Back shell of a toy's hand-held remote, 200,000 a year. Datum: middle of the lower end, z up; depths run back from the seam, minus means forward.

- Front shell: 44 mm wide in the handle, 56 above z 48. Screws, 2.3 by 8 mm: x ±7.5, z 15, into 4.8 mm bosses ending at −4; x ±15, z 81, through the circuit board, whose back is at −2.4.
- Two AA cells, up to 14.5 by 50.5, upright at x ±7.5.
- Contact plates, 0.4 thick, 11 high, outer faces at z 4.55 (27 wide) and 61.45 (two, 12 wide, tags 3.2 by 3.3 reaching forward).
- Door: outer face at 18, underside at 16.4; tongue 5 by 1.4 at the lower end; 5 mm tower at z 66.45, ending at 11.4, with a 2.3 mm screw. It slides up 3.5 to open.
- Half of an oval cap from z 86.5 up, and of two conical discs, z 68, 16.6 mm wide at x ±22.5.

Children drop it.

The cells need a deep box, while the circuit board needs the room in front of it. So the battery bay is sunk into the shell from behind, its floor 1.5 mm behind the seam, and its box stands slightly proud of the handle. All of it is one ABS moulding with 1.6 mm outer walls. The mould opens front to back, with one side core.

Two of the screws go through the bay's floor, under the cells, where they are out of sight. The other two sit in tubes that press the board against the front shell, so the same screws hold board and shell.

Each contact plate slides into a slot that overlaps its edges and is glued there; small openings let the solder tags through.

At the lower end a bridge with a slot 5.4 mm wide holds the door's tongue. At the upper end a boss takes the door's screw, in a pocket long enough for the tower's 3.5 mm slide. Ribs stop the cap and the discs from being pushed in.

CAD program (FreeCAD, mm):

```python
"""Remote back."""

import math
import FreeCAD as App
import Part
from FreeCAD import Vector

WALL = 1.6
RIB = 1.2
DRAFT = 0.7
PILOT = 1.85
CLEAR = 2.6
BOSS, WELL, SEAT, SPIGOT = 4.8, 5, 1.5, 1  # SEAT: floor under a screw's head
CORNER, ROOT = WALL / 2, WALL / 4  # inside radii: between walls and round tubes; at the roots of ribs and bosses
BOARD_T = 1.6
CELL_L = 50.3
CELL_PITCH = 15
CONTACT_T = 0.4
TERMINAL_W = 12
TAG = (3.2, 3.3, 1.15)
SPRING_FITTED = 5
PIP_HIGH = 0.8
BAY_L, BAY_DEEP, DOOR_T = CELL_L + SPRING_FITTED + PIP_HIGH + 2 * CONTACT_T, 14.9, 1.6
DOOR_SCREW, TONGUE_W, DOOR_SLIDE = -BAY_L / 2 - 5, 5, 3.5
CAPTIVE_THREAD = 4.6
TOWER_D, TOWER_L = 5, 5  # under the door; it takes the whole thread of the undone screw
HANDLE = [(0, -21.5, 21.5, 13, 16, 3.2), (20, -22, 22, 13.5, 16, 3.2), (42, -19.8, 19.8, 13, 16, 3.2), (58, -19.5, 19.5, 12.5, 15.5, 3.2)]
KEY_HEAD = [(48.5, -28, 28, 15, 16.2, 2.9), (92.5, -28, 28, 15, 16.2, 2.9)]
KEYS_Z = 68
REMOTE_BAY_AT, REMOTE_CELLS = (0, 1.5, 33), (-7.5, 7.5)
REMOTE_BOARD_Y = 4
REMOTE_SCREWS = [(7.5, 15), (-7.5, 15)]
REMOTE_BOARD_SCREWS = [(15, 81), (-15, 81)]
SIDE_DISC, CAP = (22.5, 8.3, 28, 7, 30), [(86.5, 17, 7.8), (93, 14, 6), (96, 9.5, 4), (97.5, 4, 1.7)]
SURROUND = [(0, 21), (12.6, 21), (8.3, 27.9), (0, 27.9)]  # the boss round each side disc
FACE_ON = App.Placement(Vector(0, 0, 0), App.Rotation(Vector(1, 0, 0), 90))  # x across, y up, normal to the front
BACK = -1


def slope(degrees):
    return math.tan(math.radians(degrees))


def outline(plane, u0, u1, v0, v1, level, corner=0):
    """A rectangle at a level over the plane, with its corners rounded."""
    def at(u, v):
        return plane.multVec(Vector(u, v, level))

    if not corner:
        return Part.makePolygon([at(u0, v0), at(u1, v0), at(u1, v1), at(u0, v1), at(u0, v0)])
    r, k = corner, corner * (1 - math.sqrt(0.5))
    ends = [at(u0 + r, v0), at(u1 - r, v0), at(u1, v0 + r), at(u1, v1 - r), at(u1 - r, v1), at(u0 + r, v1), at(u0, v1 - r), at(u0, v0 + r)]
    middles = [at(u1 - k, v0 + k), at(u1 - k, v1 - k), at(u0 + k, v1 - k), at(u0 + k, v0 + k)]
    edges = []
    for i, middle in enumerate(middles):
        a, b, c = ends[2 * i], ends[2 * i + 1], ends[(2 * i + 2) % 8]
        edges += [Part.makeLine(a, b), Part.Arc(b, middle, c).toShape()]
    return Part.Wire(edges)


def block(plane, u0, u1, v0, v1, start, end, draft=DRAFT, corner=0):
    """The rectangle, true at start, drawn along the plane's normal to end and narrowing by the draft."""
    (u0, u1), (v0, v1) = sorted((u0, u1)), sorted((v0, v1))
    by = abs(end - start) * slope(draft)
    first = outline(plane, u0, u1, v0, v1, start, corner)
    last = outline(plane, u0 + by, u1 - by, v0 + by, v1 - by, end, corner)
    return Part.makeLoft([first, last], True, True)


def pins(plane, spots, start, end, d, draft=DRAFT):
    """Round pins along the plane's normal, d across at their end and thicker toward their start."""
    long = abs(end - start)
    turn = App.Rotation(Vector(0, 0, 1), math.degrees(math.atan(0.3)))
    if end < start:
        turn = turn * App.Rotation(Vector(1, 0, 0), 180)
    made = []
    for u, v in spots:
        pin = Part.makeCone(d / 2 + long * slope(draft), d / 2, long) if draft else Part.makeCylinder(d / 2, long)
        pin.Placement = plane * App.Placement(Vector(u, v, start), turn)
        made.append(pin)
    return made


def half_space(side):
    return Part.makeBox(400, 200, 400, Vector(-200, -200 if side > 0 else 0, -200))


def section(x, y0, y1, high, full):
    """Half an outline at height x, from y1 over its crest to y0, leaning in for draft and running on past the parting. full: 2 an ellipse, 6 nearly square."""
    middle, half, count = (y0 + y1) / 2, (y1 - y0) / 2, 12
    lean = min(slope(2) * abs(high), 0.3 * half)
    turns = [k * math.pi / 400 for k in range(401)]
    rise = [abs(math.sin(t)) ** (2 / full) if 0 < k < 400 else 0 for k, t in enumerate(turns)]
    fine = [Vector(middle + (half - lean * r) * math.copysign(abs(math.cos(t)) ** (2 / full), math.cos(t)), high * r, x) for t, r in zip(turns, rise)]
    run = [0]
    for a, b in zip(fine, fine[1:]):
        run.append(run[-1] + (b - a).Length)
    step, points, ways = run[-1] / count, [], []
    for k in range(count + 1):
        i = min(sum(r <= k * step for r in run) - 1, 399)
        ways.append((fine[i + 1] - fine[i]).normalize() * step)
        points.append(fine[i] + ways[-1] * (k - run[i] / step))
    points, ways = [points[0] - ways[0], *points, points[-1] + ways[-1]], [ways[0], *ways, ways[-1]]
    # a cubic through the points, with the ways as its derivatives
    poles = [pole for p, w in zip(points, ways) for pole in (p - w * (1 / 3), p + w * (1 / 3))]
    poles = [points[0], *poles[1:-1], points[-1]]
    curve = Part.BSplineCurve()
    curve.buildFromPolesMultsKnots(poles, [4] + [2] * (count + 1) + [4], [float(k) for k in range(count + 3)], False, 3)
    return Part.Wire([curve.toShape(), Part.makeLine(points[-1], points[0])])


def rounded(row, depth, across, upward):
    """Rows that close an end over depth; across and upward say how full it is, as for a section."""
    x, y0, y1, high, full = row
    middle, rows = (y0 + y1) / 2, []
    for size in (0.1, 0.2, 0.3, 0.4, 0.5, 0.6, 0.7, 0.8, 0.87, 0.93, 0.97, 0.99, 1):
        left = (1 - size ** min(across, upward)) ** (1 / min(across, upward))
        wide, tall = ((1 - left**power) ** (1 / power) for power in (across, upward))
        rows.append((x + depth * (1 - left), middle + (y0 - middle) * wide, middle + (y1 - middle) * wide, high * tall, full))
    return rows


def even(rows, count=22):
    """Rows at even steps, on curves that pass through the given ones and never overshoot them."""
    steps = [math.hypot(b[0] - a[0], max(abs(v - u) for u, v in zip(a[1:4], b[1:4]))) for a, b in zip(rows, rows[1:])]
    rates = [[(v - u) / h for u, v in zip(a, b)] for a, b, h in zip(rows, rows[1:], steps)]
    slopes = [rates[0], *([2 * p * q / (p + q) if p * q > 0 else 0 for p, q in zip(a, b)] for a, b in zip(rates, rates[1:])), rates[-1]]
    out = []
    for i in range(count):
        s, k = i * sum(steps) / (count - 1), 0
        while k < len(steps) - 1 and s > steps[k]:
            s, k = s - steps[k], k + 1
        t, h = s / steps[k], steps[k]
        out.append([(1 + 2 * t) * (1 - t) ** 2 * a + t * (1 - t) ** 2 * h * p + t * t * (3 - 2 * t) * b + t * t * (t - 1) * h * q for a, b, p, q in zip(rows[k], rows[k + 1], slopes[k], slopes[k + 1])])
    return out


def body(rows, side, inset=0, start=None, end=None):
    """One half of a smooth solid, lofted upward through rows and set in from its skin by inset.
    start, end: (depth, fullness across, fullness upward) rounds that end; None leaves it square."""
    rows = [(r[0], r[1], r[2], r[3] if side > 0 else r[4], r[5]) for r in rows]
    near = [(rows[max(k - 1, 0)], rows[min(k + 1, len(rows) - 1)]) for k in range(len(rows))]
    rows = [(r[0], *(r[i] + way * inset * math.hypot(1, (b[i] - a[i]) / (b[0] - a[0])) for i, way in ((1, 1), (2, -1), (3, -1))), r[4]) for r, (a, b) in zip(rows, near)]
    for way, how in ((1, start), (-1, end)):
        first, *rest = rows[::way]
        first = (first[0] + way * inset * (1 if how else -0.5), *first[1:])
        rows = ((rounded(first, way * max(how[0] - inset, 1), *how[1:]) if how else [first]) + rest)[::way]
    skin = Part.makeLoft([section(x, y0, y1, -side * high, full) for x, y0, y1, high, full in even(rows)], True, False, False, 8)
    return skin.common(half_space(side))


def rooted(room, features, radius=ROOT):
    """The room inside a half shell, less the ribs or bosses that stand in it, with their roots rounded."""
    old = Part.Compound(room.Edges + [edge for feature in features for edge in feature.Edges])
    rest = room.cut(features)
    roots = []
    for edge in rest.Edges:
        middle = edge.valueAt((edge.FirstParameter + edge.LastParameter) / 2)
        if abs(middle.y) > 0.1 and old.distToShape(Part.Vertex(middle))[0] > 0.001:
            roots.append(edge)
    return rest.makeFillet(radius, roots)


def turned(profile, way):
    """A body of revolution from points (radius, along the axis), to one side at the height of the keys."""
    points = [Vector(way * x, -r, KEYS_Z) for r, x in profile]
    face = Part.Face(Part.makePolygon(points + points[:1]))
    return face.revolve(Vector(0, 0, KEYS_Z), Vector(1, 0, 0), 360)


def pilots(plane, spots, start, deep):
    return pins(plane, spots, start - math.copysign(0.5, deep), start + deep, PILOT - 2 * abs(deep) * slope(0.6), 0.6)


def well_tubes(plane, spots, join):
    return pins(plane, spots, -40, join, WELL + 2 * RIB)


def wells(plane, spots, join, spigot=SPIGOT):
    nose = pins(plane, spots, join + 1, join - spigot, BOSS + 0.15, 2) if spigot else []
    return [*pins(plane, spots, -45, join - spigot - SEAT, WELL), *pins(plane, spots, join + 0.5, join - spigot - SEAT - 1, CLEAR, 0), *nose]


def handle(side, inset=0):
    return body(HANDLE, side, inset, start=(9, 3.6, 4.5))


def key_head(side, inset=0):
    return body(KEY_HEAD, side, inset, start=(19, 2.3, 4), end=(22, 2.6, 3.6))


def remote_form(side, inset=0):
    others = [key_head(side, inset)]
    if inset == 0:
        others += [turned(SURROUND, way).common(half_space(side)) for way in (1, -1)]
    return handle(side, inset).fuse(others).removeSplitter()


REMOTE_BAY = App.Placement(Vector(*REMOTE_BAY_AT), App.Rotation(Vector(0, 1, 0), 180))
REMOTE_PLATES = {1: [(0, 2)], -1: [(-7.5, 1), (7.5, 1)]}


def in_bay(shape):
    return shape.transformed(REMOTE_BAY.toMatrix())


def bay_block(cells, by, start, end, corner=0):
    """The bay's plan, larger by so much, drawn along y."""
    half = len(cells) * CELL_PITCH / 2 + by
    return block(FACE_ON, -half, half, -BAY_L / 2 - by, BAY_L / 2 + by, -start, -end, corner=corner)


def bay_box(cells, root):
    """The box as it stands out of the back, with the bridge for the door's tongues."""
    half = len(cells) * CELL_PITCH / 2
    box = bay_block(cells, WALL + 0.4, root, BAY_DEEP, 1.5)
    return box.fuse(block(FACE_ON, -half, half, BAY_L / 2 + 0.2, BAY_L / 2 + WALL, -BAY_DEEP + 0.5, -BAY_DEEP - DOOR_T))


def tower_pocket(by=0):
    """Where the door's tower slides, larger by so much."""
    r = TOWER_D / 2 + 0.3 + by
    return block(FACE_ON, -r, r, DOOR_SCREW - DOOR_SLIDE - r, DOOR_SCREW + r, TOWER_L + by - BAY_DEEP, -BAY_DEEP - 3, -DRAFT, corner=r - 0.3)


def bay_room(cells, plates):
    """Room for the cells, with a T-slot in which each contact plate is glued."""
    half, end = len(cells) * CELL_PITCH / 2 + 0.15, BAY_L / 2
    room = block(FACE_ON, -half, half, -end + 1.25, end - 1.25, -BAY_DEEP - 2, 0)
    room = room.makeFillet(CORNER, [e for e in room.Edges if abs(e.CenterOfMass.y) < 0.01 and abs(e.CenterOfMass.z) < 0.01])
    for x in between(cells):
        room = room.cut(block(FACE_ON, x - 0.6, x + 0.6, -end + 8, end - 8, 1, -4))
        centres = [(e, e.CenterOfMass) for e in room.Edges]
        room = room.makeFillet(ROOT, [e for e, c in centres if abs(c.y) < 0.01 and abs(c.x - x) < 1 and abs(c.z) < end - 7])
    slots = []
    for way, row in plates.items():
        for x, count in row:
            wide = (TERMINAL_W + (count - 1) * CELL_PITCH) / 2
            slots.append(block(FACE_ON, x - wide - 0.1, x + wide + 0.1, way * end, way * (end - CONTACT_T - 0.1), 0, -BAY_DEEP - 2, -DRAFT))
            slots.append(block(FACE_ON, x - wide + 0.8, x + wide - 0.8, way * (end - 0.1), way * (end - 3), 0, -BAY_DEEP - 2, -DRAFT))
            if count == 1:
                slots.append(block(FACE_ON, x - TAG[0] / 2 - 0.2, x + TAG[0] / 2 + 0.2, way * end, way * (end - 1.2), -1, 2.5, 0))
    return room.fuse(slots + pilots(FACE_ON, [(0, DOOR_SCREW)], TOWER_L - BAY_DEEP, CAPTIVE_THREAD + 0.8)).removeSplitter()


def between(cells):
    return [(a + b) / 2 for a, b in zip(cells, cells[1:])]


def tongue_windows(cells, reach=7):
    return [block(App.Placement(), x - TONGUE_W / 2 - 0.2, x + TONGUE_W / 2 + 0.2, BAY_DEEP - 1.7, BAY_DEEP, BAY_L / 2 - 1.5, BAY_L / 2 + reach, 0) for x in between(cells)]


def cap_body(by):
    """The emitter cap, larger by so much; it flares, so that the shells hold it."""
    wires = []
    for k, (z, long, wide) in enumerate(CAP):
        ellipse = Part.Ellipse(Vector(0, 0, z + by * k / (len(CAP) - 1)), long + by, wide + by)
        wires.append(Part.Wire([ellipse.toShape()]))
    return Part.makeLoft(wires, True, False, False, 8)


def remote_openings():
    start, big, stop, small, _ = SIDE_DISC
    profile = [(0, start - 0.05), (big + 0.07, start - 0.05), (small + 0.06, stop), (small + 0.06, stop + 3), (0, stop + 3)]
    return [turned(profile, 1), turned(profile, -1), cap_body(0.07)]


def remote_ribs(side):
    """Stops behind the side discs and under the cap."""
    ribs = []
    for way in (1, -1):
        ribs.append(block(FACE_ON, way * (SIDE_DISC[0] - 1.6), way * (SIDE_DISC[0] + 0.1), KEYS_Z - 3, KEYS_Z + 3, 18 * side, 0))
        ribs.append(block(FACE_ON, way * 8.5, way * 10.2, CAP[0][0] - 2.2, CAP[0][0] + 0.15, 18 * side, 4.5 * side))
    return ribs


board_back = REMOTE_BOARD_Y - BOARD_T
on_bay, on_shell = well_tubes(FACE_ON, REMOTE_SCREWS, 5), well_tubes(FACE_ON, REMOTE_BOARD_SCREWS, board_back)

# the board's tubes run on past the parting: stock for them there, and room round it
stock = pins(FACE_ON, REMOTE_BOARD_SCREWS, -1, board_back + 0.6, 9, 0)
around = pins(FACE_ON, REMOTE_BOARD_SCREWS, -1, board_back + 1.6, 10, 0)

room = rooted(remote_form(BACK, WALL), [in_bay(bay_block(REMOTE_CELLS, WALL, 18, -SEAT, 2))])
room = rooted(room.fuse(around), on_shell, CORNER)
room = room.cut([in_bay(tower_pocket(RIB)), *remote_ribs(BACK)])
room = rooted(room, [in_bay(pins(FACE_ON, [(0, DOOR_SCREW)], -10, -3.3, BOSS)[0])])

shell = remote_form(BACK).fuse([in_bay(bay_box(REMOTE_CELLS, 2)), *stock])
shell = shell.cut(room)
shell = shell.fuse([tube.cut(half_space(BACK)) for tube in on_bay])
roots = []
for edge in shell.Edges:
    centre = edge.CenterOfMass
    if abs(centre.y) < 0.1 and any((centre - Vector(x, 0, z)).Length < WELL for x, z in REMOTE_SCREWS):
        roots.append(edge)
shell = shell.makeFillet(CORNER, roots)
shell = shell.cut(remote_openings())
shell = shell.cut(in_bay(tower_pocket()))
shell = shell.cut(in_bay(bay_room(REMOTE_CELLS, REMOTE_PLATES)))
shell = shell.cut([in_bay(window) for window in tongue_windows(REMOTE_CELLS)])
shell = shell.cut(wells(FACE_ON, REMOTE_SCREWS, 5) + wells(FACE_ON, REMOTE_BOARD_SCREWS, board_back, 0))

result = shell
Part.show(result)
```
